A tape packing machine holds two reels between washers that let them slip or drag smoothly, and rests a third reel against one more. The washer slides over a 12.7 mm arbor and lies between a reel's flat side and a metal flange. Measured from the arbor's axis, the flanges reach at least 30 mm and the reel's side is free of raised screw heads out to 35 mm. A spring presses the stack with up to 22 N, and two washers together should slip at 0.2 to 0.35 N m. The reel turns at no more than 10 rpm, indoors and dry. Each washer may be up to 1.5 mm thick and comes off by hand at reel changes. The shop needs 200 a year.

The washer has to slip evenly at low speed, without grabbing and without oil near the tape. Felt does this dry, with a friction coefficient of about 0.3.

The outside diameter is 60 mm, which uses the whole face of the smaller flange and stays 5 mm clear of the raised screw heads. With a 13.1 mm bore the mean friction radius is about 20.8 mm. Two washers then slip at 2 x 0.3 x 22 N x 0.0208 m = 0.27 N m, inside the range. The true friction has to be measured.

Pressure is only 22 N / 2,690 mm² = 0.008 MPa, so 1 mm of felt is enough. The bore leaves 0.4 mm on the arbor, so the washer slides off by hand.

It is a plain ring, cut by laser from sheet. At 200 a year a cutting die is not needed.

CAD program (OpenSCAD, mm):

```openscad
// Felt washer.

$fn = 192;

REEL_BORE = 13.1;
FELT_D = 60;
FELT_T = 1;

eps = 0.01;

outside = FELT_D;
bore = REEL_BORE;
height = FELT_T;

module ring() {
    difference() {
        cylinder(d = outside, h = height);
        translate([0, 0, -eps])
            cylinder(d = bore, h = height + 2 * eps);
    }
}

ring();
```
